Under a block with eight open-bottomed cell pockets goes this plate, which the cells stand on and which joins the block to a moving carriage. Sizes in mm: x across, from the axis of the carriage's lead screw, and y along the row, from the block's middle.
- Block: x −13 to 20, y ±67. M3 threads at (−8.5, 0), (−8.5, ±62), (−2.5, ±16); 3 mm dowels, 2.5 long, at (−9.5, ±32). A plug's head, 9.5 wide and 1.5 high, at (−5.5, 48).
- Cells: 12.5 square, centred near x = 8, every 16 from y = −56 to 56. Light crosses 8.5 above their feet, 5.8 above the block's underside.
- Carriage top: x −25 to 13, y −22 to 14. M3 screws from above at x = −16.5, y = −18, −4, 10, pulling up to 100 N; 3 mm dowels at (−11, −18.5), (−11, 10.5).
- Spills leave ahead of y = −29.
- A cover passes 1 mm below.
- 150 yearly.

Light height sets the first size: the cells' feet must lie 8.5 − 5.8 = 2.7 mm below the block. A trough 15 × 129 mm is milled that deep into a 4 mm plate of 6061-T6, and 1.3 mm remains under the cells. It also catches spills. They leave through a slot from y = −56 to −32; at 6 mm wide it is narrower than a cell, so cells still stand over it.

A lug reaches 12 mm out from under the block, so that the carriage screws can be driven from above. They pull the lug down, away from the block, so it bends from the nearest block screw, 14 mm in from the worst of them. Over an 11 mm width, less that screw's 6.7 mm countersink, the bending stress is about 100 × 14 / ((11 − 6.7) × 4² / 6) = 122 MPa, half of the 240 MPa at which 6061-T6 yields.

All four dowel holes come from one set-up with the outline. The block's screws are countersunk from below, and the plug's head stands in a 10 mm window, so nothing touches the cover.

CAD program (build123d, mm):

```python
"""Floor plate."""

from build123d import *

CLEAR = {2: 2.4, 2.5: 2.9, 3: 3.4, 4: 4.5}
COUNTERSINK = {2.5: 5.6, 3: 6.72}  # ISO 10642
DOWEL_D = 3
DOWEL_SLIP = 3.03
SEAM = 0.3
LEAD_IN = 0.5
NUT_Y = 166
CARRIAGE_L = 36
CARRIAGE_FAR = -25
KEY_DOWELS = [(-11, 3.5), (-11, 32.5)]
HOLDER_SCREWS = [(-16.5, y) for y in (4, 18, 32)]
HOLDER_Y, HOLDER_L, HOLDER_FAR, HOLDER_NEAR, HOLDER_CORNER = 188, 134, -13, 20, 1.5
FLOOR_T = 4
LUG_Y, LUG_R = (NUT_Y - HOLDER_Y, NUT_Y + CARRIAGE_L - HOLDER_Y), 5.2  # the floor plate reaches out over the carriage
POCKET_X = 8.5
TROUGH_W, TROUGH_L, TROUGH_DEPTH, TROUGH_R = 15, 129, 2.7, 2.2
OUTFALL_Y, OUTFALL_W, OUTFALL_L = -44, 6, 24  # drains the trough, ahead of y = -29
FLOOR_SCREWS = [(-8.5, y) for y in (-62, 0, 62)] + [(-2.5, y) for y in (-16, 16)]
FLOOR_DOWELS, FLOOR_DOWEL_OUT = [(-9.5, -32), (-9.5, 32)], 2.5
RISER = (-5.5, 48)
RISER_WINDOW_D = 10
UP = (0, 0, 1)
DOWN = (0, 0, -1)
SUNK = (Align.CENTER, Align.CENTER, Align.MAX)


def facing(way, points):
    """Places on a face that looks that way."""
    return [Location(Plane(origin=p, x_dir=(0, 1, 0) if way[0] else (1, 0, 0), z_dir=way)) for p in points]


def both(width):
    return -width / 2, width / 2


def drill(places, d, depth):
    with Locations(*places):
        Cylinder(d / 2, depth, align=SUNK, mode=Mode.SUBTRACT)


def countersink(places, d, head_d):
    with Locations(*places):
        Cone(d / 2, head_d / 2, (head_d - d) / 2, align=SUNK, mode=Mode.SUBTRACT)


def seat(places, d, depth, lead_in=LEAD_IN):
    """A reamed or bored hole with a lead-in."""
    drill(places, d, depth)
    countersink(places, d, d + 2 * lead_in)


def dowel_seat(places, d, depth):
    """A reamed hole, and a narrower one drilled 1 mm deeper, which here comes out through the underside."""
    seat(places, d, depth + 0.5, 0.3)
    drill(places, DOWEL_D - 0.2, depth + 1.5)


def outline(corners):
    """A face through corners (x, y) or (x, y, radius)."""
    with BuildSketch() as sketch:
        with BuildLine():
            Polyline(*[c[:2] for c in corners], close=True)
        make_face()
        for x, y, radius in (c for c in corners if len(c) == 3):
            fillet(sketch.vertices().sort_by_distance((x, y, 0))[0], radius)
    return sketch.sketch


def cut_corners(xs, ys, corner):
    """The corners of a rectangle whose own corners are cut off."""
    (x0, x1), (y0, y1), c = xs, ys, corner
    return [(x0 + c, y0), (x1 - c, y0), (x1, y0 + c), (x1, y1 - c), (x1 - c, y1), (x0 + c, y1), (x0, y1 - c), (x0, y0 + c)]


HOLDER_OUTLINE = cut_corners((HOLDER_FAR, HOLDER_NEAR), both(HOLDER_L), HOLDER_CORNER)
FLOOR_OUTLINE = [*HOLDER_OUTLINE[:-1], (HOLDER_FAR, LUG_Y[1], LUG_R), (CARRIAGE_FAR, LUG_Y[1], HOLDER_CORNER), (CARRIAGE_FAR, LUG_Y[0], HOLDER_CORNER), (HOLDER_FAR, LUG_Y[0], LUG_R), HOLDER_OUTLINE[-1]]
LUG_SCREWS, LUG_DOWELS = ([(x, y + LUG_Y[0]) for x, y in places] for places in (HOLDER_SCREWS, KEY_DOWELS))

top = lambda points: facing(UP, [(x, y, FLOOR_T) for x, y in points])
under = lambda points: facing(DOWN, [(x, y, 0) for x, y in points])
with BuildPart() as part:
    extrude(outline(FLOOR_OUTLINE), FLOOR_T, dir=UP)
    chamfer(part.edges().group_by(Axis.Z)[-1], SEAM)
    with BuildSketch(Plane.XY.offset(FLOOR_T)):
        with Locations((POCKET_X, 0)):
            RectangleRounded(TROUGH_W, TROUGH_L, TROUGH_R)
    extrude(amount=-TROUGH_DEPTH, mode=Mode.SUBTRACT)
    with BuildSketch():
        with Locations((POCKET_X, OUTFALL_Y)):
            RectangleRounded(OUTFALL_W, OUTFALL_L, TROUGH_R)
        with Locations(RISER):
            Circle(RISER_WINDOW_D / 2)
    extrude(amount=FLOOR_T, mode=Mode.SUBTRACT)
    drill(top(LUG_SCREWS + FLOOR_SCREWS), CLEAR[3], FLOOR_T)
    countersink(under(FLOOR_SCREWS), CLEAR[3], COUNTERSINK[3])
    dowel_seat(top(FLOOR_DOWELS), DOWEL_SLIP, FLOOR_DOWEL_OUT)
    seat(under(LUG_DOWELS), DOWEL_SLIP, FLOOR_T, 0.3)

result = part.part
```
